- Right side member of a spraying drone's rectangular frame; leads run inside it. 2,000 a year.
- Datum: mid-length, on its axis; x forward, z up.
- Ends: corner castings meet it at x = ±223. Their 25.7 × 45.7 mm spigots enter by 48 mm, with M4 threads at x = ±189 and ±215 (outside, z = −10) and ±202 (top).
- Outside: two arm holders, centred at x = 129 and −127, each with four M3 screws 27 × 36 mm apart.
- Top: tank seats, M3 screws 23.5 mm either side of x = 130 and −63, 10 mm outboard.
- Inside: tank guides, M3 at x = 197 (corner's thread) and −110; battery guide, M4 at x = −194, z = ±12 (corner's thread).
- Below: 16 mm grommets at x = −161 and 203; M4 cable post at x = 21.
- Load: 110 N m bends each end up; up to 230 N on the front seat and 110 N on the rear one. Wet with spray.

The spigots need a straight, close bore and the leads need a clear way through, so I take extruded box section in 6063-T6, sawn to 446 mm. A bore of 26 × 46 mm leaves 0.15 mm round the spigots. With 2 mm walls the outside is 30 × 50 mm.

The ends' 110 N m and the seats' load add up. The weakest section is at the 16 mm hose hole, where the lower wall loses more than half its width. The stress there is about 40 MPa, which 6063-T6 carries easily.

A 2 mm wall is too thin for good threads. Screws that reach a corner pass through clearance holes into the casting. Elsewhere the screws go into blind rivet nuts, in holes of 5 mm for M3 and 6 mm for M4.

All holes go through one wall only and are drilled in a jig. Anodising protects the rail from spray.

The part in CadQuery (millimetres):

```python
"""Right rail."""

import cadquery as cq

BOTH = (-1, 1)
CLEAR = {3: 3.4, 4: 4.5, 5: 5.5, 6: 6.6, 8: 8.1}
FRAME_H = 50
FRAME_WALL = 2
RAIL_Y, RAIL_W, RAIL_HALF = 167, 30, 223
RAIL_SCREW_X, RAIL_SCREW_Z, RAIL_TOP_SCREW_X = (189, 215), -10, 202
HOSE_HOLE_X, LEAD_HOLE_X, LEAD_HOLE = -161, 203, 16
BUFFER_X = 21
RAIL_NUT_HOLE = 5
HOLDER_X = {1: 129, -1: 127}
HOLDER_SCREWS = (27, 36)
NUT_HOLE = 6
SEAT_X = {1: 130, -1: -63}
SEAT_SCREW_X = 23.5
SEAT_SCREW_Y = 177
WEDGE_X = {1: 197, -1: -110}
BATTERY_X = -194
GUIDE_SCREW_Z = 12

side, top, wall = RAIL_W / 2, FRAME_H / 2, FRAME_WALL + 1


def drill(plane, offset, depth, d, points):
    return cq.Workplane(plane).workplane(offset=offset).pushPoints(points).circle(d / 2).extrude(depth)


rail_screws = [(sx * x, RAIL_SCREW_Z) for sx in BOTH for x in RAIL_SCREW_X]
top_screws = [(sx * RAIL_TOP_SCREW_X, 0) for sx in BOTH]
holder_screws = [
    (sx * HOLDER_X[sx] + a * HOLDER_SCREWS[0] / 2, b * HOLDER_SCREWS[1] / 2)
    for sx in BOTH for a in BOTH for b in BOTH
]
seat_screws = [(SEAT_X[sx] + a * SEAT_SCREW_X, RAIL_Y - SEAT_SCREW_Y) for sx in BOTH for a in BOTH]
guide_screws = [(BATTERY_X, b * GUIDE_SCREW_Z) for b in BOTH]

result = (
    cq.Workplane("YZ")
    .rect(RAIL_W, FRAME_H)
    .rect(RAIL_W - 2 * FRAME_WALL, FRAME_H - 2 * FRAME_WALL)
    .extrude(RAIL_HALF, both=True)
    # outer wall, at -Y
    .cut(drill("XZ", side, -wall, CLEAR[4], rail_screws))
    .cut(drill("XZ", side, -wall, RAIL_NUT_HOLE, holder_screws))
    # top wall
    .cut(drill("XY", top, -wall, CLEAR[4], top_screws))
    .cut(drill("XY", top, -wall, RAIL_NUT_HOLE, seat_screws))
    # inner wall, at +Y
    .cut(drill("XZ", -side, wall, RAIL_NUT_HOLE, [(WEDGE_X[-1], 0)]))
    .cut(drill("XZ", -side, wall, CLEAR[3], [(WEDGE_X[1], 0)]))
    .cut(drill("XZ", -side, wall, CLEAR[4], guide_screws))
    # bottom wall
    .cut(drill("XY", -top, wall, LEAD_HOLE, [(HOSE_HOLE_X, 0), (LEAD_HOLE_X, 0)]))
    .cut(drill("XY", -top, wall, NUT_HOLE, [(BUFFER_X, 0)]))
)
```
